The front of a dispensing robot's base needs a member that closes it across 770 mm and holds the operator's switches. Measure from the centreline, its back face and the underside.

A cross member bears on the back face, with M5 screws at x ±110 and ±300, height 65. Three 19 mm buttons sit at x −77, 0 and 77, and a keyed 22 mm emergency stop at x 324. They reach 32 and 42 mm back from the panel's face, and their nuts go on from behind. The operator stands in front and looks down. Leads leave to the rear at height 24.

Deck panels end flush with the top at 105. They hook under M4 screw heads at height 86, x ±156.75, ±173.25 and ±351.5. A cover plate closes each end.

A moving table passes over at height 151. Take a slap on the stop as 100 N. Build 100 a year, for indoor use.

The operator looks down at the switches, so they go on a face sloped at 45° between the top and the nose. That shape is constant over 770 mm, which suits an extrusion in 6063-T6.

The slope's wall is 4 mm, thick enough for the switch threads to clamp and for a slap on the stop. The stop's hole is 22.5 mm with a keyway, so the body can't turn. The buttons get 19.25 mm.

Nuts can't be reached inside a closed hollow. Behind each switch I mill a window 36 mm wide, from 42 to 94 mm high. It is cut 19 mm deep, so it also removes the inner rib that would foul the switch. A 10 mm hole below each one lets the lead out.

The back wall is mostly 3 mm and grows to 6 mm behind the M5 screws, for thread. Six round bosses run along the section and are drilled and tapped M3 at the ends for the cover plates.

CAD program (CadQuery, mm):

```python
"""Front member."""

import math
import cadquery as cq

RIGHT = (1, 0, 0)
BOTH = (-1, 1)
PITCH = {3: 0.5, 4: 0.7, 5: 0.8, 6: 1.0, 8: 1.25}
SOCKET_HEAD = {3: (5.5, 3, 2.5), 4: (7, 4, 3), 5: (8.5, 5, 4), 6: (10, 6, 5)}
BASE_W = 770
BASE_H = 105
HALF = BASE_W / 2
SHELF_Z = 51
CROSS_H = 29
CROSS_TOP = SHELF_Z + CROSS_H
TIE_XS, TIE_Z = (-300, -110, 110, 300), 65  # M5 screws from the cross member
NOSE = [(0, 0), (0, BASE_H), (-21, BASE_H), (-57, 69), (-57, 33), (-42, 33), (-42, 0)]
NOSE_PORTS = [(-19, 99), (-14.5, 75), (-14.5, 37), (-52, 67), (-52, 38), (-37, 5)]
SLOPE_WAY, SLOPE_MID, SLOPE_WALL = (0, -math.sqrt(0.5), math.sqrt(0.5)), (-39, 87), 4
BUTTON_XS, STOP_X, NOSE_WIRE_Z = (-77, 0, 77), 324, 24
BUTTON_HOLE, STOP_HOLE, STOP_KEY_W, STOP_KEY_R = 19.25, 22.5, 3.2, 11.5  # IEC 60947-5-1 hole with its keyway
WINDOW_W, WINDOW_ZS, WINDOW_DEPTH = 36, (42, 94), 19  # behind each switch, for its body, nut and terminals
DECK_T = 1.5
DECK_RETURN = 16
DECK_INNER, DECK_OUTER = (58, 164.75), (165.25, 359.5)
DECK_HOOK_XS = [s * x for s in BOTH for x in (DECK_INNER[1] - DECK_RETURN / 2, DECK_OUTER[0] + DECK_RETURN / 2, DECK_OUTER[1] - DECK_RETURN / 2)]
DECK_HOOK_PLAY = 1  # lets the coated deck in nose down
DECK_HOOK_Z = CROSS_TOP + DECK_T + SOCKET_HEAD[4][0] / 2 + DECK_HOOK_PLAY
WIRE_HOLE = 10  # takes a grommet


def bore(plane, spots, d, depth):
    """Round cutters at spots of a plane, depth along its normal."""
    return cq.Workplane(plane).pushPoints(spots).circle(d / 2).extrude(depth)


def end_plane(side):
    return cq.Plane(origin=(side * HALF, 0, 0), xDir=(0, 1, 0), normal=(1, 0, 0))


def patch(u, v):
    """A rib of the section, over the full width."""
    return (
        cq.Workplane(end_plane(-1))
        .center(sum(u) / 2, sum(v) / 2)
        .rect(u[1] - u[0], v[1] - v[0])
        .extrude(BASE_W)
    )


def front_member_profile():
    slope = SLOPE_MID[1] - SLOPE_MID[0] - SLOPE_WALL * math.sqrt(2)  # z - y of the slope's inner face
    hollow = [(-3, 2.5), (-3, 102.5), (102.5 - slope, 102.5), (-54.5, slope - 54.5), (-54.5, 35.5), (-39.5, 35.5), (-39.5, 2.5)]
    profile = cq.Workplane(end_plane(-1)).polyline(NOSE).close().extrude(BASE_W).edges("|X").fillet(1)
    profile = profile.cut(cq.Workplane(end_plane(-1)).polyline(hollow).close().extrude(BASE_W))
    profile = profile.union(patch((-6, -2), (TIE_Z - 7, NOSE_PORTS[1][1] + 1.5)))
    for y, z in NOSE_PORTS[1:3]:
        profile = profile.union(patch((y, -2), (z - 1.5, z + 1.5)))
    return profile.union(bore(end_plane(-1), NOSE_PORTS, 7.4, BASE_W))


def switch_windows():
    return (
        cq.Workplane("XZ")
        .pushPoints([(x, sum(WINDOW_ZS) / 2) for x in (*BUTTON_XS, STOP_X)])
        .rect(WINDOW_W, WINDOW_ZS[1] - WINDOW_ZS[0])
        .extrude(WINDOW_DEPTH)
        .edges("|Y")
        .fillet(5.5)
    )


member = front_member_profile()
for side in BOTH:
    member = member.cut(bore(end_plane(side), NOSE_PORTS, 3 - PITCH[3], -side * (8 + 3 * PITCH[3])))
    member = member.cut(bore(end_plane(side), NOSE_PORTS, 3, -side * 8))

slope_plane = cq.Plane(origin=(0, *SLOPE_MID), xDir=RIGHT, normal=SLOPE_WAY)
member = (
    member
    .cut(bore(slope_plane, [(x, 0) for x in BUTTON_XS], BUTTON_HOLE, -(SLOPE_WALL + 1)))
    .cut(bore(slope_plane, [(STOP_X, 0)], STOP_HOLE, -(SLOPE_WALL + 1)))
    .cut(bore(slope_plane, [(STOP_X, STOP_KEY_R)], STOP_KEY_W, -(SLOPE_WALL + 1)))
    .cut(switch_windows())
    .cut(bore("XZ", [(x, DECK_HOOK_Z) for x in DECK_HOOK_XS], 4, 3))
    .cut(bore("XZ", [(x, TIE_Z) for x in TIE_XS], 5, 6))
    .cut(bore("XZ", [(x, NOSE_WIRE_Z) for x in (*BUTTON_XS, STOP_X)], WIRE_HOLE, 3))
)

result = member
```
